Twelve of these lie side by side at 62 mm pitch in a brick gripper, 3,600 a year, and every kilogram counts against the robot's payload. From the middle of its length, each hangs by one M8 screw from cross members at ±250 mm. Below it hang four gripping plates, whose backs stand at -500, -240, 20 and 280; each has two M8 screws, 29 and 53 mm in front of its back. The plates are bent, and touch the beam only from 15 mm in front of their backs. A brick pushes each plate with 132 N, 255 mm below the beam. An air cylinder under the rear end reaches back to -585, and its Ø13 fitting stands up through the beam at -510.

I need a light bar with good threads along its underside, and 3,600 a year justify a section of our own in 6063-T6.

It is 40 × 40 mm, which leaves 22 mm between lanes for fittings and tools. A solid web 19 mm wide runs from top to bottom, with four voids and a T-slot in each side beyond it. All holes lie in that web: eight M8 threads 20 mm deep, two 9 mm through holes for the hanging screws, and a 14 mm hole for the air fitting, which still leaves 2.5 mm each side.

A plate's pull is 132 × 0.255 = 34 N m. Prying about the end of the plate's bend, 14 and 38 mm from the screws, that puts 34,000 × 38 / (14² + 38²) = 0.8 kN on the further screw, little for an M8 thread in aluminium.

The length is 1,170 mm, so the rear end covers the cylinder. It is sawn, then drilled and tapped in a jig.

CAD program (build123d, mm):

```python
"""Lane beam."""

import math
from collections import namedtuple
from build123d import *

STOCK = 4  # on faces and bores that are machined
PITCH = {3: 0.5, 4: 0.7, 5: 0.8, 6: 1, 8: 1.25, 10: 1.5, 12: 1.75, 16: 2, 20: 2.5, 35: 1.5, 36: 2, 60: 2, 9.73: 0.907, 16.66: 1.337}
CLEARANCE = {3: 3.4, 4: 4.5, 5: 5.5, 6: 6.6, 8: 9, 10: 11, 12: 13.5, 16: 17.5, 20: 22}
FORE = (1, 0, 0)
LEFT = (0, 1, 0)
DOWN = (0, 0, -1)
HERE = Location()
SIDE = Location(Plane.XZ)


def on(x, y, z, way):
    """A place on a face that looks that way."""
    return Location(Plane((x, y, z), x_dir=LEFT if way[0] else FORE, z_dir=way))


def lift(z):
    return Pos(0, 0, z)


def corners(w, h):
    return [(x * w / 2, y * h / 2) for x, y in ((-1, -1), (1, -1), (1, 1), (-1, 1))]


def outline(points):
    """A face through (x, y) or (x, y, corner radius); a negative radius is a chamfer."""
    edges, ends = [], []
    for before, (x, y, *r), after in zip(points[-1:] + points[:-1], points, points[1:] + points[:1]):
        corner = Vector(x, y)
        a, b = ((Vector(*p[:2]) - corner).normalized() for p in (before, after))
        if r and r[0] < 0:
            ends.append((corner - a * r[0], corner - b * r[0]))
            edges.append(Edge.make_line(*ends[-1]))
        elif r and r[0]:
            half = math.radians(a.get_angle(b)) / 2
            ends.append((corner + a * (r[0] / math.tan(half)), corner + b * (r[0] / math.tan(half))))
            edges.append(Edge.make_three_point_arc(ends[-1][0], corner + (a + b).normalized() * (r[0] / math.sin(half) - r[0]), ends[-1][1]))
        else:
            ends.append((corner, corner))
            edges.append(None)
    lines = [Edge.make_line(a[1], b[0]) for a, b in zip(ends, ends[1:] + ends[:1])]
    return Face(Wire([edge for pair in zip(edges, lines) for edge in pair if edge]))


def prism(points, z0, z1, at=HERE, mode=Mode.ADD):
    return extrude(at * lift(z0) * outline(points), z1 - z0, dir=Plane(at).z_dir, mode=mode)


Seat = namedtuple("Seat", "at d depth over cored lead keep", defaults=(0, 0, 0, 0))
Pad = namedtuple("Pad", "at w h over cutter", defaults=(STOCK + 1, 20))
Drilled = namedtuple("Drilled", "at d depth thread thread_depth reamed", defaults=(0, 0, False))


def drilled(places, d, depth, reamed=False):
    return [Drilled(at, d, depth, reamed=reamed) for at in places]


def cleared(places, thread, depth):
    return drilled(places, CLEARANCE[thread], depth)


def tapped(places, thread, depth, drill=None):
    return [Drilled(at, round(thread - PITCH[thread], 1), drill or depth + 3 * PITCH[thread], thread, depth) for at in places]


def machine(cuts):
    """Takes faces, seats and holes out of the part."""
    for kind in (Pad, Seat, Drilled):
        if shapes := [cut.at * removed(cut) for cut in cuts if isinstance(cut, kind)]:
            add(shapes, mode=Mode.SUBTRACT)


def removed(cut):
    if isinstance(cut, Pad):
        return Solid.extrude(outline([(*p, cut.cutter / 2) for p in corners(cut.w, cut.h)]), (0, 0, cut.over))
    r = cut.d / 2
    if isinstance(cut, Seat):
        mouth = [(r, -cut.lead), (r + cut.lead, 0)] if cut.lead else [(r, cut.over)]
        end = [(cut.keep / 2 - 1, cut.over), (cut.keep / 2 - 1, 0), (cut.keep / 2, -1)] if cut.keep and cut.depth else [(cut.keep / 2, cut.over)]
        profile = [*end, (cut.keep / 2, -cut.depth), (r, -cut.depth), *mouth]
    else:
        mouth = [(r, -cut.thread_depth), (cut.thread / 2, -cut.thread_depth), (cut.thread / 2, 0)] if cut.thread else [(r, 0)]
        profile = [(0, 0), (0, -cut.depth - 0.6 * r), (r, -cut.depth), *mouth]
    return Solid.revolve(SIDE * outline(profile), 360, Axis.Z)


JAW_Y = [-500 + 260 * k for k in range(4)]
CROSS_Y = 250
LANE_BEAM = (40, 40, 1170)
JAW_SCREWS = (29, 53)
PORT_Y = JAW_Y[0] - 10
LANE_BEAM_CUTS = [*tapped([on(0, y + screw, -LANE_BEAM[1] / 2, DOWN) for y in JAW_Y for screw in JAW_SCREWS], 8, 20), *cleared([Pos(0, side * CROSS_Y, LANE_BEAM[1] / 2) for side in (1, -1)], 8, 41), *drilled([Pos(0, PORT_Y, LANE_BEAM[1] / 2)], 14, 41)]


def beam_section(w, h):
    """An extrusion with a T-slot in each side, a solid web for the screws, and four voids."""
    right = [(w / 2 - 1.5, -h / 2), (w / 2, 1.5 - h / 2), (w / 2, -3), (w / 2 - 3, -3), (w / 2 - 3, -5.5), (w / 2 - 8, -5.5)]
    right += [(x, -y) for x, y in reversed(right)]
    voids = [[(sx * x, sy * y) for x, y in ((9.5, 8.5), (w / 2 - 3, 8.5), (w / 2 - 3, h / 2 - 3), (9.5, h / 2 - 3))] for sx, sy in corners(2, 2)]
    return right + [(-x, -y) for x, y in right], voids


size = LANE_BEAM
along = SIDE
cuts = LANE_BEAM_CUTS

rim, voids = beam_section(*size[:2])
with BuildPart() as beam:
    prism(rim, -size[2] / 2, size[2] / 2, along)
    for void in voids:
        prism(void, -size[2] / 2, size[2] / 2, along, Mode.SUBTRACT)
    machine(cuts)

result = beam.part
```
